Piercing canvas or leather and then carrying a thread through the hole is this tool's job; it folds into a pocketknife's back and opens to 90°. It turns on a 2.94 mm rivet, the datum, and lies along -x when folded, y pointing out of the back: a flat spring bears 3.2 mm below the axis and can be pushed in 1 mm, and when the tool is open the spring's nose, 1.8 mm from the axis and 3.4 to 4.6 mm deep, can stop it. It has a 1.66 mm gap to turn in and 44 mm of length, a corkscrew beside it hides everything below y = 2.75 from the thumbnail, the tip may be leaned on sideways with 20 N, and 100,000 a year go into wet use.

It is blanked from stainless 420 at 1.6 mm, hardened to 50 HRC and ground. That leaves 0.06 mm of play in the gap.

The tang is squared: one flat rests on the spring when shut, the next when open, and the corner between them pushes it in 1 mm. A lug on the tang meets the spring's nose at 90°. With 20 N at the tip, 34 mm out, it presses there with 20 × 34 / 3.8 ≈ 180 N.

The point is ground from one side at 35°, along a slanting edge about 10 mm long, so it cuts its way in as it is turned. The thread's eye is 1.4 mm, 12 mm behind the point, with about 1.5 mm of metal on either side.

A hump on the spine lifts the nail nick to y = 4.3, above the corkscrew that would hide it.

The part in OpenSCAD (millimetres):

```openscad
// Awl.

$fn = 96;

RIVET_HOLE = 3;
TOOL_T = 1.6;
BACK_SEAT = 3.2;
BACK_HEEL = 4.2;
BACK_STOP = 1.8;
BACK_LUG = 4.4;
NICK_SLOPE = 11;
NICK_WIDTH = 2.5;
AWL_NICK = [-15, 4.3, 0.35, 7, -1];  // along, wall, floor, radius, side
RUN_OUT = 0.5;
AWL_BEVEL = [[-34, 1.8], [-24, -1.3], -TOOL_T / 2, 35];  // start, end, z, angle
AWL_EYE = [-22, 1.1];
AWL_EYE_D = 1.4;
ARC_STEPS = 24;

function unit(v) = v / norm(v);
function xy(c) = [c[0], c[1]];

// The points of an arc of the given radius that rounds a corner
function rounded(before, corner, after, radius) =
    let (
        back = unit(before - corner),
        ahead = unit(after - corner),
        half = acos(back * ahead) / 2,
        inward = unit(back + ahead),
        centre = corner + inward * radius / sin(half),
        middle = atan2(-inward[1], -inward[0]),
        sweep = sign(cross(ahead, back)) * (90 - half)
    )
    [for (i = [0 : ARC_STEPS])
        let (a = middle + sweep * (2 * i / ARC_STEPS - 1))
        centre + radius * [cos(a), sin(a)]];

// A closed line through corners [x, y], each rounded by its radius if it has one.
function contour(corners) =
    let (n = len(corners))
    [for (i = [0 : n - 1])
        let (c = corners[i])
        each len(c) == 2
            ? [c]
            : rounded(xy(corners[(i + n - 1) % n]), xy(c), xy(corners[(i + 1) % n]), c[2])];

// The crescent that a thumbnail hooks into.
module nick(spec) {
    along = spec[0];
    wall = spec[1];
    depth = spec[2];
    radius = spec[3];
    side = spec[4];
    translate([along, wall, side * depth])
        rotate([90 - side * NICK_SLOPE, 0, 0])
            translate([0, side * radius, 0])
                cylinder(r = radius, h = NICK_WIDTH, $fn = 360);
}

// What is ground off an edge: the metal lies to its left and rises from z; a negative angle is the underside.
module bevel(spec) {
    start = spec[0];
    way = spec[1] - start;
    z = spec[2];
    angle = spec[3];
    slope = tan(angle);
    rise = angle > 0 ? 4 : -4;
    translate([start[0], start[1], z])
        rotate([90, 0, 90 + atan2(way[1], way[0])])
            translate([0, 0, -RUN_OUT])
                linear_extrude(height = norm(way) + 2 * RUN_OUT)
                    polygon([[-0.2, -0.2 * slope], [rise / slope, rise], [-0.2, rise]]);
}

// Outline along -x: a squared tang whose corner lifts the leaf, the lug that stops it open, then the body from its top side round.
function back_tool(body) =
    let (
        flat = sqrt(pow(BACK_HEEL, 2) - pow(BACK_SEAT, 2)),
        lug = [[BACK_SEAT, BACK_STOP, 0.2], [BACK_LUG, BACK_STOP, 0.2], [BACK_LUG, BACK_SEAT - 0.1, 0.6]],
        belly = [[-7.5, -BACK_SEAT, 2], [-6.3, -BACK_SEAT, 3], [-3.5, 0.3 - BACK_SEAT, 10], [0, -BACK_SEAT, 10]]  // the kick
    )
    contour(concat(
        [[flat, -BACK_SEAT], [BACK_SEAT, -flat]],
        lug,
        [[-5, BACK_SEAT, 10]],
        body,
        belly
    ));

// A hump on a back tool's spine that carries its nick above the corkscrew
function lifting_tab(along, wall) = [[along + 6, BACK_SEAT - 0.1, 3], [along, wall + 2, 3.5]];

// Its eye makes it the sewing needle too
outline = back_tool(concat(
    lifting_tab(AWL_NICK[0], AWL_NICK[1]),
    [[-20.5, 3.4, 3], [-26, 3.2, 20], AWL_BEVEL[0], AWL_BEVEL[1], [-10.5, -1.5, 3]]
));

module awl() {
    difference() {
        linear_extrude(height = TOOL_T, center = true)
            difference() {
                polygon(outline);
                circle(d = RIVET_HOLE);
                translate(AWL_EYE) circle(d = AWL_EYE_D);
            }
        bevel(AWL_BEVEL);
        nick(AWL_NICK);
    }
}

awl();
```
